This small target tells a robot which end of its depth stroke the arm has reached. It rides on the arm's plate and passes three inductive M8 switches in a row.

Take the plate's face as x = 0 and the arm's middle as y = 0. The plate has two M5 threads at y = 8 and 20, level with the switches. The switch faces are at x = 36.2, look at the plate, and want a 1.2 mm gap. At the inner working end, one limit switch is at y = -37 and a home switch, which must be on there, at y = -10. At the outer end the other limit switch is at y = 3. Limit switches answer 5 mm beyond the working end and hold for the remaining 21 mm of overrun.

Guide blocks reach x = 25.4 and leave y = -36 to 36 free. A beam's underside is 11 mm above the switches' axis. Yearly need: 400.

The overrun sets the flag's length. It must run from y = -32 to y = -2: then each limit switch answers 5 mm past its end, and 21 mm later still has 9 mm of flag beyond its axis. At the inner end that span also covers the home switch at y = -10.

The switches stand well off the plate, so I bend a 2 mm DC01 strip into a Z. The foot lies on the plate with two 5.5 mm holes, a web goes out between the guide blocks, and the flag's outer face ends at x = 35. That sets the 1.2 mm gap and keeps the flag nearly 8 mm beyond the steel blocks, so the switches see it and not them.

The strip is 16 mm wide, twice the switch's diameter, which forgives some error in height and passes 3 mm under the beam. It is laser-cut, bent twice and powder-coated.

The model, in FreeCAD:

```python
"""Switch dog. Reaches under the kick beam to its three switches; its origin lies on the kick plate's back, level with them."""

import math

import FreeCAD as App
import Part
from FreeCAD import Vector

OUT = Vector(1, 0, 0)
CLEAR = {3: 3.4, 4: 4.5, 5: 5.5, 6: 6.6, 8: 9, 10: 11, 12: 13.5}  # ISO 273 medium
DOG_T = 2
KICK_DOG_Y, KICK_DOG_L, KICK_DOG_H, KICK_DOG_FOOT, KICK_DOG_BOLTS = (-32, -2), 35, 16, 27, (8, 20)  # it stands well out beyond the guide blocks, and holds a limit switch through the overrun


def line(x1, y1, x2, y2):
    return Part.LineSegment(Vector(x1, y1, 0), Vector(x2, y2, 0)).toShape()


def bend(x, y, r):
    """A quarter arc about (x, y), towards +x +y, or towards -x -y if r is negative."""
    m = r * math.sqrt(0.5)
    return Part.Arc(Vector(x + r, y, 0), Vector(x + m, y + m, 0), Vector(x, y + r, 0)).toShape()


t = DOG_T
low, web = KICK_DOG_Y
x1, y1 = 2 * t, web + t  # centre of the bend at the foot
x2, y2 = KICK_DOG_L - 2 * t, web - 2 * t  # centre of the bend at the face

section = Part.Wire([
    line(0, KICK_DOG_FOOT, 0, y1),
    bend(x1, y1, -2 * t),
    line(x1, web - t, x2, web - t),
    bend(x2, y2, t),
    line(KICK_DOG_L - t, y2, KICK_DOG_L - t, low),
    line(KICK_DOG_L - t, low, KICK_DOG_L, low),
    line(KICK_DOG_L, low, KICK_DOG_L, y2),
    bend(x2, y2, 2 * t),
    line(x2, web, x1, web),
    bend(x1, y1, -t),
    line(t, y1, t, KICK_DOG_FOOT),
    line(t, KICK_DOG_FOOT, 0, KICK_DOG_FOOT),
])
section.translate(Vector(0, 0, -KICK_DOG_H / 2))
dog = Part.Face(section).extrude(Vector(0, 0, KICK_DOG_H))

for y in KICK_DOG_BOLTS:
    dog = dog.cut(Part.makeCylinder(CLEAR[5] / 2, t, Vector(0, y, 0), OUT))

result = dog
Part.show(result)
```
